Design the bolting face by which an optional, free-standing loading frame is tied to a sheet-cutting machine. It closes the front end of a bed beam, a 150 x 150 x 10 mm steel tube whose axis lies 6 mm inboard of the face's centre and 8 mm below it. A 25 mm thick steel lug covers the tube's outboard side and ends flush with its front end. The frame brings six M12 screws, in two columns 96 mm apart and three rows at 45 mm, centred on the face. A rectangular sheet collar, 200 mm wide and 160 mm high outside, ends against the front of the face on the same centre and must be shut by it against stray laser light. At its peak, the table's drive can push or pull each of two such faces with 1.7 kN. No hand reaches inside the tube. Yearly need: 600.

Since nobody can hold a nut inside the tube, the plate itself has to take the threads. That sets 12 mm of S235: one diameter of engagement for M12. The six 12 mm holes are at thread size and go right through, so they need plugs against light while no frame is fitted.

All six lie within the tube's bore, the nearest edge about 5 mm from its wall, so the screws can pass through the plate without meeting the tube.

The outline is 210 x 180 mm. It overlaps the collar by 5 mm at each side and 10 mm above and below, which shuts the light gap even if the sheet front sits up to 5 mm off sideways or in height. It doesn't do so if the front sits forward: the collar only butts against the face, and each millimetre forward opens a slit of a millimetre all round. Before the laser is used, any such slit must be covered: a strip of 3 mm steel, 20 mm wide and bent to fit inside the collar, is pushed back against the face from the front and screwed to the collar. The plate also stands out round the tube, by 7 mm at the least, and leaves a ledge for a fillet weld; outboard the weld runs along the lug, where 11 mm of ledge is left. Shared by six screws, 1.7 kN is under 0.3 kN each. The blank is laser cut, flat and without bends.

The part in CadQuery (millimetres):

```python
"""Rail pad. Closes the front end of the bed beam; the optional loading frame bolts to it. z = 0 lies on the tube's end, and z points to the front."""

import cadquery as cq

PAD = (210, 180, 12)

result = (
    cq.Workplane("XY")
    .rect(*PAD[:2])
    .extrude(PAD[2])
    .pushPoints([(x, y) for x in (-48, 48) for y in (-45, 0, 45)])
    .circle(12 / 2)
    .cutThruAll()
)
```
